The outer cover of a motor's cable entry is drawn onto a flat frame by two M4 screws, and in doing so must drive a loose clamp upward and give its cables something to be pressed against. From the middle of the terminal box's seat, the screws stand at ±23 mm and 11.7 mm up, and the frame runs from 1.5 mm below to 24.3 mm above, 55.2 mm wide at its foot. Cables of 12.2 and 8.8 mm lie 11.7 mm up, at 8 mm left and 9.8 mm right, over clamp cradles whose floors are at 6.3 and 8.0 mm; each cable is to be squeezed by 1.4 mm. The clamp is 28.7 mm wide and 2.5 mm thick, its top 7.6 mm up, raised to 8.8 mm up beneath the thinner cable, with tongues to 17.75 mm each side, 2.2 mm thick and 1 to 7 mm up, whose undersides slope at 35°. Coolant spray; 12,000 a year.

Ramps, jaws and outline in one small part, at this volume, suit an A380 die casting used as cast.

The plate is 3.5 mm thick and follows the frame's outline. Its opening is 29.1 mm wide at the frame, 29.5 mm at the outer face, and open at the foot, so the clamp can rise in it. Two recesses take the clamp's tongues with 0.2 mm of play at the ends and in depth, and 0.4 mm above. Their floors slope at 35°, so as the screws pull the plate in, the slopes lift the clamp.

Two arches form the upper jaws. At the frame their crowns lie at 17.1 and 15.4 mm, which leaves 10.8 and 7.4 mm above the clamp's cradles: the asked 1.4 mm of squeeze. The jaws are set back by 1 mm; in front of them the arches follow circles of 13.5 and 9.9 mm, clear of the cables.

The opening widens outward and the recesses widen toward the frame, so the two die halves form everything without a slide.

The model, in CadQuery:

```python
"""Entry plate. Seen from outside, x runs to the right from the middle and y up from the terminal box's seat; z runs outward from the frame's face."""

from math import radians, tan
import cadquery as cq

DRAFT = 1.5
CORE_DRAFT = 3
CLEAR = {3: 3.4, 4: 4.5, 5: 5.5}
HOOD_H = 24.5
HOOD_R = 3
NOSE_W = 55.2
ENTRY_T = 3.5
ENTRY_R = 4.5
ENTRY_Z = 11.7
ENTRY_FOOT = -1.5
ENTRY_SCREW_X = 23
OPENINGS = ((-8, 13.5), (9.8, 9.9))  # power and feedback: place, diameter
CLAMP_TOP = 7.6
CLAMP_BACK = 1
CABLES, CABLE_BITE = (12.2, 8.8), 1.4  # the drive's two cables, and how far jaw and clamp together sink into each
TONGUE_W, TONGUE_T, TONGUE_FOOT, TONGUE_TOP, TONGUE_PLAY, RAMP = 3, 2.2, 1, 7, 0.2, 35  # wedges: the entry screws lift the clamp by up to 1.5


def mirrored(half):
    return [*half, *[(-p[0], *p[1:]) for p in reversed(half)]]


def slope(length, angle):
    return length * tan(radians(angle))


ENTRY_PLAN = mirrored([(NOSE_W / 2, ENTRY_FOOT), (NOSE_W / 2 - slope(HOOD_H, DRAFT), HOOD_H - 0.2)])
NOTCH_X = (OPENINGS[0][0] - OPENINGS[0][1] / 2, OPENINGS[1][0] + OPENINGS[1][1] / 2)
JAW_GAPS = [cable - CABLE_BITE for cable in CABLES]  # each is centred on its cable's axis, at ENTRY_Z


def arches(workplane, inset):
    """The notch's outline, drawn in by inset all round"""
    (left, big), (right, small) = OPENINGS
    high, low = (ENTRY_Z + (gap - d) / 2 + slope(ENTRY_T, CORE_DRAFT) for (_, d), gap in zip(OPENINGS, JAW_GAPS))
    big_r, small_r = big / 2 - inset, small / 2 - inset
    foot, middle = ENTRY_FOOT - 2 + inset, CLAMP_TOP + 0.6 - inset
    return (
        workplane.moveTo(left - big_r, foot)
        .lineTo(right + small_r, foot)
        .lineTo(right + small_r, low)
        .threePointArc((right, low + small_r), (right - small_r, low))
        .lineTo(right - small_r, middle)
        .lineTo(left + big_r, middle)
        .lineTo(left + big_r, high)
        .threePointArc((left, high + big_r), (left - big_r, high))
        .close()
    )


def entry_notch():
    """Two arches over one opening, into which the clamp rises. Behind the plate's face their crowns stand lower, as jaws"""
    back = arches(cq.Workplane("XY"), slope(ENTRY_T, CORE_DRAFT))
    notch = arches(back.workplane(offset=ENTRY_T, origin=(0, 0, 0)), 0).loft(ruled=True)
    for x, d in OPENINGS:
        notch = notch.union(
            cq.Workplane(obj=cq.Solid.makeCone(d / 2 - 0.1, d / 2, CLAMP_BACK, pnt=cq.Vector(x, ENTRY_Z, ENTRY_T - CLAMP_BACK)))
        )
    return notch


def tongues(play):
    """A bar with a ramp for its underside: the clamp's two tongues, or with play their recesses in the plate"""
    sections = []
    for z in (0, TONGUE_T + play):
        foot, top = TONGUE_FOOT + slope(z, RAMP), TONGUE_TOP + 2 * play - slope(z, 6)
        width = NOTCH_X[1] - NOTCH_X[0] + 2 * (TONGUE_W + play - slope(z, 6))
        section = cq.Sketch().rect(width, top - foot).vertices().fillet(0.8).reset()
        sections.append(section.moved(cq.Location(cq.Vector(sum(NOTCH_X) / 2, (foot + top) / 2, z))))
    return cq.Workplane("XY").placeSketch(*sections).loft(ruled=True)


def make_entry_plate():
    plan = (
        cq.Sketch()
        .polygon([*ENTRY_PLAN, ENTRY_PLAN[0]])
        .vertices("<Y")
        .fillet(ENTRY_R)
        .reset()
        .vertices(">Y")
        .fillet(HOOD_R)
        .reset()
    )
    plate = (
        cq.Workplane("XY")
        .placeSketch(plan)
        .extrude(ENTRY_T, taper=CORE_DRAFT)
        .faces(">Z")
        .edges()
        .chamfer(0.4)
        .cut(entry_notch())
        .cut(tongues(TONGUE_PLAY))
    )
    for x in (-ENTRY_SCREW_X, ENTRY_SCREW_X):
        plate = plate.cut(
            cq.Workplane(obj=cq.Solid.makeCone(CLEAR[4] / 2 + 0.2, CLEAR[4] / 2 - 0.1, ENTRY_T, pnt=cq.Vector(x, ENTRY_Z, 0)))
        )
    return plate


result = make_entry_plate()
```
